An outdoor IP65 inverter breathes through a 16 mm hole in the back of its case, and this part holds a self-adhesive membrane over it, 28 mm across and 0.6 mm thick, that lets air through but no water. Two M3 nuts, 23 mm to either side of the hole's axis, stand 1.2 mm out of the case and through a 2 mm foam gasket that has to be squeezed down to their height. The building's wall is 40 mm behind the case, whose lower edge is 25.5 mm below the axis; fingers and twigs must stay off the membrane, at −20 to 50 °C, on 100,000 units a year.

The cap has to press foam evenly with only two screws, and shield a thin membrane that must still breathe. I mould it in flame-rated polycarbonate, which is stiff and tough.

It is a hexagonal cup, 36.5 mm across flats and 12 mm high, with 2 mm walls. The membrane sticks to the inside of its roof. Two ears 3.5 mm thick take the screws and land on the nuts, so tightening stops at 1.2 mm of foam and can't bend the cap further.

The roof has a square opening of 17 mm, set on its corner. The corners reach 11.6 mm from the axis and the membrane 14, so at least 2.4 mm of bond remains all round.

A cross with bars 2.6 mm wide spans the opening. Alone it would leave four holes, with about 175 mm² for air, that stop fingers but not twigs: one up to about 5.5 mm thick would get through and meet the membrane, only 1.8 mm behind the dish's floor. So eight ribs 1 mm wide split the holes into slots 1 mm wide, and nothing thicker than that reaches the membrane. About 97 mm² is left for air. The ribs stand upright, as water drains better that way. The roof's outer face is dished by 1 mm and has six short grooves.

CAD program (CadQuery, mm):

```python
"""Vent cap."""

from math import cos, radians, sin, sqrt
import cadquery as cq

DRAFT = 0.5
ROOT_R = 0.6  # inside corners of mouldings
CLOSE = {3: 3.2, 4: 4.3}
VENT_FLATS = 36.5
VENT_CORNER_R = 6
VENT_EARS = [(-23, 0), (23, 0)]
VENT_EAR_D = 6.2
VENT_DISH_D, VENT_DISH_DEPTH, VENT_DIAMOND, VENT_BAR = 26, 1, 17, 2.6
VENT_SLOT = 1  # width of the slots in the opening, and of the ribs between them
VENT_GROOVE = (13.8, 15, 22)  # one toward each corner: from and to which radius, over which angle
VENT_H = 12
VENT_ROOM_H = 9.2
VENT_WALL = 2
VENT_EAR_T = 3.5


def polar(radius, angle):
    return (radius * cos(radians(angle)), radius * sin(radians(angle)))


def sector(inner, outer, middle, angle, z=0):
    start, end = middle - angle / 2, middle + angle / 2
    return (
        cq.Workplane("XY", origin=(0, 0, z))
        .moveTo(*polar(inner, start))
        .lineTo(*polar(outer, start))
        .threePointArc(polar(outer, middle), polar(outer, end))
        .lineTo(*polar(inner, end))
        .threePointArc(polar(inner, middle), polar(inner, start))
        .close()
    )


def vent_outline(inset=0):
    core = VENT_FLATS / 2 - VENT_CORNER_R  # the hexagon through the centres of the corner rounds
    return cq.Workplane("XY").polygon(6, 2 * core / cos(radians(30))).offset2D(VENT_CORNER_R - inset)


cap = vent_outline().extrude(VENT_H, taper=2 * DRAFT).faces(">Z").edges().fillet(1)

ears = (
    cq.Workplane("XY")
    .slot2D(2 * VENT_EARS[1][0] + VENT_EAR_D, VENT_EAR_D)
    .extrude(VENT_EAR_T, taper=2 * DRAFT)
)
# Round the upright corners between the ears and the wall
cap = (
    cap.union(ears)
    .edges()
    .filter(
        lambda e: 0.1 < e.Center().z < VENT_EAR_T - 0.1
        and abs(e.Center().x) < VENT_EARS[1][0] - 1
    )
    .fillet(ROOT_R)
)

room = (
    vent_outline(VENT_WALL)
    .extrude(VENT_ROOM_H, taper=2 * DRAFT)
    .faces(">Z")
    .edges()
    .fillet(ROOT_R)
)
cap = cap.cut(room)

# Dished top with a square opening under a cross
dish = cq.Workplane(
    obj=cq.Solid.makeCone(
        VENT_DISH_D / 2 - 2 * VENT_DISH_DEPTH,
        VENT_DISH_D / 2,
        VENT_DISH_DEPTH,
        pnt=cq.Vector(0, 0, VENT_H - VENT_DISH_DEPTH),
    )
)
diamond = (
    cq.Workplane("XY", origin=(0, 0, VENT_H))
    .polygon(4, (VENT_DIAMOND - 2) * sqrt(2))
    .offset2D(1)
    .extrude(-VENT_H, taper=2 * DRAFT)
)
cross = (
    cq.Workplane("XY", origin=(0, 0, VENT_ROOM_H))
    .sketch()
    .rect(VENT_DISH_D + 1, VENT_BAR)
    .rect(VENT_BAR, VENT_DISH_D + 1)
    .clean()
    .finalize()
    .extrude(VENT_H - VENT_ROOM_H, taper=2 * DRAFT)
)
# Upright ribs keep twigs off the membrane; they end in the roof, level with the dish's floor
ribs = (
    cq.Workplane("XY", origin=(0, 0, VENT_ROOM_H))
    .pushPoints(
        [
            (side * (VENT_BAR / 2 + (2 * k + 1.5) * VENT_SLOT), 0)
            for side in (-1, 1)
            for k in range(4)
        ]
    )
    .rect(VENT_SLOT, VENT_DIAMOND + 3)
    .extrude(VENT_H - VENT_DISH_DEPTH - VENT_ROOM_H, taper=2 * DRAFT)
)
cap = cap.cut(dish).cut(diamond).union(cross).union(ribs)

groove = (
    sector(*VENT_GROOVE[:2], 0, VENT_GROOVE[2], VENT_H)
    .extrude(-VENT_DISH_DEPTH, taper=4 * DRAFT)
    .faces("<Z")
    .edges()
    .filter(lambda e: e.Length() > VENT_BAR)
    .fillet(ROOT_R / 2)
)
for angle in range(0, 360, 60):
    cap = cap.cut(groove.rotate((0, 0, 0), (0, 0, 1), angle))

holes = cq.Workplane("XY").pushPoints(VENT_EARS).circle(CLOSE[3] / 2).extrude(VENT_EAR_T)
result = cap.cut(holes)
```
